The shuttle's body has a raised middle between two low shoulders. Design the upright wall at each step. Heights are from the body's underside, lengths from its middle.

- **Shoulder plate:** 12 mm thick, 266 to 278 high; its edge meets the wall's outer face.
- **End plates:** inner faces at ±694.
- **Top:** the covers' gaskets lie at 313, on cross bars welded between the walls.
- **Control tray:** rests on 6 mm tabs welded to the wall, top at 212.
- **Cables:** cross at 240 high, in bushes for 30 mm holes; at mid-length on one side of the shuttle, at ±330 on the other.
- **Inside:** the battery is 14 mm from the wall.

Lifting rams under the shoulder load each wall with 4.1 kN downward at ±400. All joints are welded, then painted. With two shuttles in a set, that makes 160 a year.

Besides closing the step, this wall is a beam between the end plates. The moment under the rams is 4.1 kN × 294 mm = 1.2 kN m. A plate on edge suits that. I use 6 mm S235, 1,388 mm long and 123 mm high, which reaches from 190 to 313. The stress at the section with a cable hole is about 89 MPa.

The top edge is level with the cross bars, so the covers lie flat. The lower edge is 16 mm below the tray tabs, which leaves room for their welds.

The cables cross in different places on the two sides. I cut all three 30 mm holes in every wall, at the middle and at ±330, so one blank fits either side, and left and right can't be mixed up. The holes are 11.5 mm below the plate's middle, where bending stress is low. The plate also fits upside down, but then the holes are 23 mm too high and lie across the shoulder plate's edge. Before tacking, check that they are nearer the lower edge.

It is a laser-cut flat with no bends or threads, painted with the body.

CAD program (build123d, mm):

```python
"""Riser, drawn flat: X runs along the body and Y up, from the plate's middle, which is 251.5 above the body's underside."""

from build123d import *

CHILD_LENGTH = 1400  # of the body, over its end plates
CHILD_Y = CHILD_LENGTH / 2
CROWN_Z = 313
FACE_T = 6
FACE_Y = CHILD_Y - FACE_T
RISER_BOTTOM = 190
RISER_HOLE, RISER_HOLE_Y, LOOM_Z = 30, 330, 240  # cable ways


def holes(d, points):
    """Round holes in the sketch that is open."""
    with Locations(*points):
        Circle(d / 2, mode=Mode.SUBTRACT)


size = (2 * FACE_Y, CROWN_Z - RISER_BOTTOM, FACE_T)
d = RISER_HOLE
points = [(k * RISER_HOLE_Y, LOOM_Z - (CROWN_Z + RISER_BOTTOM) / 2) for k in (-1, 0, 1)]
corner = 0

with BuildPart() as piece:
    with BuildSketch():
        RectangleRounded(*size[:2], corner) if corner else Rectangle(*size[:2])
        if points:
            holes(d, points)
    extrude(amount=size[2])

result = piece.part
```
